- Passes the push of a small air piston to the tail of a gripper jaw; one link for each of two jaws.
- Both ends turn on hardened 3 mm pins, parallel to each other.
- Piston pin: on the gripper's centre line, moving up and down.
- Jaw pin, measured from the piston pin: 6.5 mm out and 11.3 mm down with the jaw open; 12 mm out and 5 mm down with it closed.
- Room along the pins: 7.2 mm, between the jaw's tail and a side plate.
- The piston pushes with up to 95 N, shared by the two links.
- Two million grips a year, without regular oiling.
- 800 a year.

Both positions give the same distance between the pins, √(12² + 5²) = 13 mm, so a plain rigid link will do.

It is loaded most when closed, as it then lies flattest: 47.5 N × 13 / 5 = 124 N along the link. With 8 mm of width, the metal beside a pin hole is 5 × 7 mm and carries under 4 MPa. Strength is no issue; wear and tilt are.

The link sits on one side of the jaw's tail only, so it tends to tip on its pins. It therefore fills the room with 7 mm of thickness, and the long holes hold it square. They also keep the pressure on the pins to about 6 MPa.

It is milled from C45 bar with round ends, and nickel plated. Both holes are reamed to 3.05 mm, so the link turns freely on both pins.

The model, in CadQuery:

```python
"""Jaw link."""

import cadquery as cq

LINK_L = 13
LINK_W = 8
LINK_T = 7
LINK_PIN = 3

result = (
    cq.Workplane("XY", origin=(LINK_L / 2, 0, 0))
    .slot2D(LINK_L + LINK_W, LINK_W)
    .extrude(LINK_T)
    .faces(">Z")
    .workplane(origin=(LINK_L / 2, 0, LINK_T))
    .rarray(LINK_L, 1, 2, 1)
    .hole(LINK_PIN + 0.05)
)
```
